This cover closes the gear side of a micro servo, holds the output's upper bearing and mounts the servo. Datum: centre of its joint face, z toward the horn, mm.

- Housing below: 23 × 12, R1; its round-ended deck, 21.84 × 10.64, enters by 0.6.
- Four M1.4 screws on 20.8 × 9.8 reach z 3.2.
- Bearing Ø7 × 2 at x 5.6, z 9.4 to 11.4, 119 N sideways.
- Gear pin Ø0.99 at x −0.4, z up to 9.9; its top washer bears at z 8.3.
- Wheels: Ø10.14 at x 5.6 to z 2.8; Ø8.94 at x −0.4 to z 4.65; Ø9.84 at x 5.6 to z 8.0. Pinion Ø3.27 at x −0.4 to z 8.15.
- The output's lug (Ø2.5 at radius 3.7, reaching 4.2, z 8.0 to 9.25) must stop 100° either side of +x, against 0.46 N m, the stall at 8.4 V.
- The horn covers the Ø3.9 shaft from z 12 up.
- Panel opening 23.5 × 12.5; M2 screws on 27.8 × 7.
- 10,000 a year.

Milled 6061-T6 suits 10,000 a year without a casting die. The spigot seat, bearing seat and pin hole are all cut from inside in one set-up, so the shafts stay parallel.

The room follows the gears in steps: 21.9 × 10.7 up to z 5.3, then a keyhole of Ø10.2 with a Ø5.2 lobe up to 8.3. The outside steps in the same way, which leaves walls of 0.55 to 0.65 round the wheels.

The bearing is pressed into 6.99 against a lip 0.4 thick. The pin is pressed into 0.98.

The stop recess is 2.6 wide, and its round ends match the lug. They touch over about 0.53 × 0.95, so 117 N gives 230 MPa, below the alloy's 276 MPa yield but without much in hand.

Threads run 3.9 deep, beyond the screws' 3.2. The tabs are 1.1 thick and 31.5 over both, with 2.5 holes for the M2 screws and an open slot between each pair.

CAD program (build123d, mm):

```python
"""Gear cover."""

from math import degrees, radians, tan
from typing import NamedTuple
from build123d import *

LENGTH, WIDTH, CORNER_R = 23, 12, 1
EDGE, BOSS_EDGE = 0.1, 0.15  # breaks on the outer edges
LEAD_IN, SMALL_LEAD_IN = 0.3, 0.15  # the small one at the pin hole
SCREW_X, SCREW_Y = 20.8, 9.8
SCREW_D = 1.4
SCREW_PITCH = 0.3
OUTPUT_X = 5.6
DRILL_ANGLE = 140
MIDDLE_H = 11.2
SHOULDER_H = 5.9
TAB_Z, TAB_T, TAB_SPAN, TAB_R = 3.5, 1.1, 31.5, 0.8
TAB_HOLE_D, TAB_HOLE_X, TAB_HOLE_Y = 2.5, 27.8, 7
BOSS_D, BOSS_H = 11.5, 10.8
COLLAR_D, COLLAR_H = 9, 11.8
LOBE_D, LOBE_H = 8, 10.4
CREASE_R = 1.3  # the cutter's radius between lobe and boss
GEAR_ROOM_L, GEAR_ROOM_W, GEAR_ROOM_H = 21.9, 10.7, 5.3
BOSS_ROOM_D, LOBE_ROOM_D, BOSS_ROOM_H = 10.2, 5.2, 8.3
LIP_D, LIP_T = 5.5, 0.4
SEAT_LEAD_ANGLE = 30  # of the lead-ins that have no room for 45
THREAD_DEPTH, TAP_DRILL_DEPTH = 3.9, 4.8
TRAVEL, OVERTRAVEL = 90, 10  # the controller's range each way, and from there to the stops
STOP_R, STOP_SLOT_W = 3.7, 2.6
MODULE = 0.3
SHIFT = 0.6
SLOW_BACKLASH = 0.006


class Gear(NamedTuple):
    teeth: int
    shift: float
    backlash: float
    addendum: float = 1  # in modules, beyond the shift
    dedendum: float = 1.25

    @property
    def pitch_r(self):
        return MODULE * self.teeth / 2

    @property
    def tip_d(self):
        return 2 * (self.pitch_r + MODULE * (self.shift + self.addendum))

    @property
    def root_d(self):
        return 2 * (self.pitch_r + MODULE * (self.shift - self.dedendum))


PINION_3, OUTPUT_WHEEL = Gear(8, SHIFT, SLOW_BACKLASH, 0.85), Gear(32, -SHIFT, SLOW_BACKLASH)
PIN_X = OUTPUT_X - OUTPUT_WHEEL.pitch_r - PINION_3.pitch_r
PIN_SEAT_D = 0.98
PIN_COVER_DEPTH = 1.6
PIN_DRILL = 0.95
PIN_COVER_FIT = 1.5
UPPER_BEARING = (4, 7, 2, 4.8, 6.2)  # MR74: bore, outside, width, over the inner ring, inside the outer
SEAT_PRESS = 0.01  # on the outer rings
UPPER_SEAT_D = UPPER_BEARING[1] - SEAT_PRESS
UPPER_MOUTH_D = UPPER_SEAT_D + 2 * LEAD_IN * tan(radians(SEAT_LEAD_ANGLE))
JOURNAL_TOP = MIDDLE_H + COLLAR_H - LIP_T
UPPER_BEARING_Z = JOURNAL_TOP - UPPER_BEARING[2]
STOP_LUG_D = 2.5
STOP_SLOT_ANGLE = TRAVEL + OVERTRAVEL - degrees((STOP_SLOT_W - STOP_LUG_D) / 2 / STOP_R)
UP = (Align.CENTER, Align.CENTER, Align.MIN)
DOWN = (Align.CENTER, Align.CENTER, Align.MAX)


def level(z):
    return Plane.XY.offset(z)


def rim(part, z):
    """The outer edges of the flat faces at height z."""
    return [edge for face in part.faces().filter_by(Plane.XY) if abs(face.center().Z - z) < 1e-6
            for edge in face.outer_wire().edges()]


def drilled(d, depth):
    """A blind hole with its drill point, from z = 0 down."""
    with BuildPart() as hole:
        with BuildSketch(Plane.XZ):
            Polygon((0, 0), (0, -depth - d / 2 / tan(radians(DRILL_ANGLE / 2))), (d / 2, -depth), (d / 2, 0), align=None)
        revolve(axis=Axis.Z)
    return hole.part


def seat_lead_in(d, depth):
    """The steep lead-in of a seat of diameter d, from z = 0 down."""
    with BuildPart() as cone:
        Cone(d / 2, d / 2 + depth * tan(radians(SEAT_LEAD_ANGLE)), depth, align=DOWN)
    return cone.part


def spotted(mouth_d):
    """The cone that a 90 degree spot drill leaves, from z = 0 down."""
    with BuildPart() as cone:
        Cone(0, mouth_d / 2, mouth_d / 2, align=DOWN)
    return cone.part


def from_below(x, z):
    return Plane((x, 0, z), z_dir=(0, 0, -1))


def plan():
    with BuildSketch() as sketch:
        RectangleRounded(LENGTH, WIDTH, CORNER_R)
    return sketch.sketch


def oval(length, width):
    with BuildSketch() as sketch:
        SlotOverall(length, width)
    return sketch.sketch


def keyhole(big_d, small_d, crease_r):
    """A circle round the output with a lobe round the gear pin."""
    with BuildSketch() as sketch:
        with Locations((OUTPUT_X, 0)):
            Circle(big_d / 2)
        with Locations(((PIN_X + OUTPUT_X) / 2, 0)):
            SlotCenterToCenter(OUTPUT_X - PIN_X, small_d)
        fillet([v for v in sketch.vertices() if PIN_X + 0.1 < v.X < OUTPUT_X], crease_r)
    return sketch.sketch


def tab_plan():
    with BuildSketch() as sketch:
        RectangleRounded(TAB_SPAN, WIDTH, TAB_R)
    return sketch.sketch


def tabs():
    """The mounting tabs: two holes and an open slot in each, for M2 screws."""
    with BuildPart() as plate:
        with BuildSketch(level(TAB_Z)):
            add(tab_plan())
            with GridLocations(TAB_HOLE_X, TAB_HOLE_Y, 2, 2):
                Circle(TAB_HOLE_D / 2, mode=Mode.SUBTRACT)
            with GridLocations(TAB_SPAN, 0, 2, 1):
                SlotCenterToCenter(TAB_SPAN - TAB_HOLE_X, TAB_HOLE_D, mode=Mode.SUBTRACT)
        extrude(amount=TAB_T)
        chamfer(rim(plate.part, TAB_Z) + rim(plate.part, TAB_Z + TAB_T), EDGE)
    return plate.part


seat_z = UPPER_BEARING_Z - MIDDLE_H
with BuildPart() as cover:
    extrude(plan(), SHOULDER_H)
    chamfer(rim(cover.part, 0) + rim(cover.part, SHOULDER_H), EDGE)
    add(tabs())
    # lobe, output boss and bearing collar
    with BuildSketch(level(SHOULDER_H)):
        add(keyhole(BOSS_D, LOBE_D, CREASE_R))
    extrude(amount=LOBE_H - SHOULDER_H)
    chamfer(rim(cover.part, LOBE_H), EDGE)
    with Locations((OUTPUT_X, 0, SHOULDER_H)):
        Cylinder(BOSS_D / 2, BOSS_H - SHOULDER_H, align=UP)
        Cylinder(COLLAR_D / 2, COLLAR_H - SHOULDER_H, align=UP)
    chamfer(rim(cover.part, BOSS_H) + rim(cover.part, COLLAR_H), BOSS_EDGE)
    # stepped room for the gears
    extrude(oval(GEAR_ROOM_L, GEAR_ROOM_W), GEAR_ROOM_H, mode=Mode.SUBTRACT)
    extrude(keyhole(BOSS_ROOM_D, LOBE_ROOM_D, CREASE_R), BOSS_ROOM_H, mode=Mode.SUBTRACT)
    # the stop lug runs in this recess, whose ends match its flanks
    with BuildSketch(level(BOSS_ROOM_H)):
        SlotArc(Edge.make_circle(STOP_R, Plane((OUTPUT_X, 0, 0)), -STOP_SLOT_ANGLE, STOP_SLOT_ANGLE), STOP_SLOT_W)
        with Locations((OUTPUT_X, 0)):
            Circle(UPPER_MOUTH_D / 2)
    extrude(amount=seat_z - BOSS_ROOM_H, mode=Mode.SUBTRACT)
    # bearing seat with a lead-in all round, pin hole and tapped holes, all from inside
    with Locations(from_below(OUTPUT_X, 0)):
        CounterBoreHole(LIP_D / 2, UPPER_SEAT_D / 2, COLLAR_H - LIP_T)
    with Locations(from_below(OUTPUT_X, seat_z)):
        add(seat_lead_in(UPPER_SEAT_D, LEAD_IN), mode=Mode.SUBTRACT)
    with Locations(from_below(PIN_X, BOSS_ROOM_H)):
        Cylinder(PIN_DRILL / 2, PIN_COVER_DEPTH, align=DOWN, mode=Mode.SUBTRACT)
        Cylinder(PIN_SEAT_D / 2, PIN_COVER_FIT, align=DOWN, mode=Mode.SUBTRACT)
        add(spotted(PIN_SEAT_D + 2 * SMALL_LEAD_IN), mode=Mode.SUBTRACT)
    with Locations(Plane.YX.rotated((0, 0, 90))):
        with GridLocations(SCREW_X, SCREW_Y, 2, 2):
            add(drilled(SCREW_D - SCREW_PITCH, TAP_DRILL_DEPTH), mode=Mode.SUBTRACT)
            Cylinder(SCREW_D / 2, THREAD_DEPTH, align=DOWN, mode=Mode.SUBTRACT)

result = cover.part
```
